This is the front half of the round wall that closes a robot's base and holds its obstacle sensors. Datum: the robot's vertical axis and the base plate's top face. Angles count from the right, with 90° straight ahead.

- The base plate is 540 mm in diameter. A cover plate lies 131 mm above it. A matching rear half closes the circle.
- Four 20 mm square posts stand inside at 5°, 67.5°, 112.5° and 175°, their outer faces 265.8 mm from the axis.
- Ultrasonic sensors, 48 × 29 mm with round ends, sit at 22°, 59°, 90°, 121° and 158°. Infrared sensors, 56 × 42 mm, sit at 43° and 137°. All are centred 91 mm up.
- A contact strip is stuck round the outside, 1 to 13 mm up. Its 3 mm lead enters at 122°, 7 mm up.

A person may push on it with 110 N. It gets wet with disinfectant. Yearly need: 150.

A half cylinder 131 mm high with eight openings suits flat sheet. The openings are laser cut in a strip about 840 mm long; then the strip is bent hot over a drum and painted. At 150 a year that needs a drum but no mould. ABS stands the wet and bonds well to posts and sensor mounts.

The sheet is 4 mm thick, between radii of 266 and 270 mm. Its outside is flush with the base plate, and its inside leaves 0.2 mm for glue at the middle of each post. The posts also stiffen it against a push.

Each sensor opening has 0.4 mm of play all round. The narrowest web between two sensors, such as those at 43° and 59°, is still about 22 mm wide, so the strip should bend evenly there. The half covers 179.8°, which leaves a gap of about 0.9 mm at each seam. A 5 mm hole passes the contact strip's lead.

The part in CadQuery (millimetres):

```python
"""Front skirt. Z = 0 is the floor, 55 below the base plate's top face."""

import math
import cadquery as cq

BASE_R, BASE_Z, BASE_T = 270, 50, 5
BASE_TOP = BASE_Z + BASE_T
SKIRT_T, SLOT_Z, FLOOR_T = 4, 190, 4
SKIRT_TOP = SLOT_Z - FLOOR_T
RIBBON_Z = (56, 68)
RIBBON_LEAD_TURNS = (122, 302)
SENSOR_Z = 146
SONAR_SIZE, SONAR_TURNS = (48, 29), (22, 59, 90, 121, 158)
INFRARED_SIZE, INFRARED_TURNS = (56, 42), (43, 137)
SENSOR_PLAY = 0.4
SKIRT_SWEEP = 179.8


def facing(turn, radius, z, offset=0):
    """A workplane on a round wall: Z out of it, Y up along it."""
    a = math.radians(turn)
    out = (math.cos(a), math.sin(a), 0)
    along = (-math.sin(a), math.cos(a), 0)
    origin = ((radius + offset) * out[0], (radius + offset) * out[1], z)
    return cq.Workplane(cq.Plane(origin=origin, xDir=along, normal=out))


def loose(size):
    return tuple(v + 2 * SENSOR_PLAY for v in size)


def make_front_skirt():
    skirt = (
        cq.Workplane("XZ")
        .moveTo(BASE_R - SKIRT_T, BASE_TOP)
        .lineTo(BASE_R, BASE_TOP)
        .lineTo(BASE_R, SKIRT_TOP)
        .lineTo(BASE_R - SKIRT_T, SKIRT_TOP)
        .close()
        .revolve(SKIRT_SWEEP, (0, 0, 0), (0, 1, 0))
        .rotate((0, 0, 0), (0, 0, 1), 90 - SKIRT_SWEEP / 2)
    )

    lead = facing(RIBBON_LEAD_TURNS[0], BASE_R, sum(RIBBON_Z) / 2, 2)
    skirt = skirt.cut(lead.circle(5 / 2).extrude(-3 * SKIRT_T))

    for turn in SONAR_TURNS:
        skirt = skirt.cut(facing(turn, BASE_R, SENSOR_Z, -15).slot2D(*loose(SONAR_SIZE)).extrude(25))

    infrared = cq.Sketch().rect(*loose(INFRARED_SIZE)).vertices().fillet(3).reset()
    for turn in INFRARED_TURNS:
        skirt = skirt.cut(facing(turn, BASE_R, SENSOR_Z, -15).placeSketch(infrared).extrude(25))
    return skirt


result = make_front_skirt()
```
